A camera crane is balanced with steel plates of 15.8 kg, 330 mm wide, 520 high and 12 thick, and a finer step of half that mass is wanted. The plates hang on a ledge, 110 mm wide, 20 thick and 100 deep. An M16 rod runs out 78 mm above the ledge's top, and a knob of 40 mm radius on it clamps the stack. Spare plates stand in a rack 338 mm wide inside. The crew changes them by hand, often outdoors. 40 a year.

The step has to be half a plate, so the simplest way is half the height: 330 x 260 x 12 mm, about 7.7 kg. It shares the full plate's sheet and width, and stands in the same rack with 4 mm at each side.

A slot of 116 x 28 mm hooks over the ledge, with 3 mm clear at each side and 8 in height, so it goes on without careful aim. The slot's top is 130 mm under the plate's edge, so the plate reaches past the rod. An upright hole lets the rod through, 24 mm wide and 32 high with round ends, its centre 52 mm under the edge. That leaves 8 mm under the rod, as much as the slot has under the ledge. The plate goes on along the rod like the others, and backs a full plate outside it at the knob's height. It balances at the slot's top, so it is carried by its edges and not by the slot.

With the slot's top only 34 mm under the edge, the plate would end 36 mm below the rod and need no hole: it could be put on or taken off without being threaded along the rod. But the knob reaches down only to 38 mm above the ledge and would miss it, so a full plate would have to go on outside it. The knob would press 44 mm above this plate's top, where the full plate would have a 12 mm gap behind it, and would tip the full plate by about 4 degrees until its top edge met the plate behind.

One laser cut makes the whole part, with 6 mm corner radii for the hands. Zinc plating resists knocks and damp.

The model, in CadQuery:

```python
"""Half weight. z = 0 is its top edge; the ledge's top comes at z = -130, and the rod's middle at z = -52."""

import cadquery as cq

WEIGHT_W = 330
WEIGHT_T = 12
HALF_H = 260

plate = (
    cq.Workplane("XY", origin=(0, 0, -HALF_H))
    .box(WEIGHT_W, WEIGHT_T, HALF_H, centered=(True, False, False))
    .edges("|Y")
    .fillet(6)
)

# for the ledge
ledge = (
    cq.Workplane("XY", origin=(0, 0, -158))
    .box(116, WEIGHT_T, 28, centered=(True, False, False))
    .edges("|Y")
    .fillet(3)
)

# for the rod
rod = cq.Workplane("XZ", origin=(0, 0, -52)).slot2D(32, 24, 90).extrude(-WEIGHT_T)

result = plate.cut(ledge).cut(rod)
```
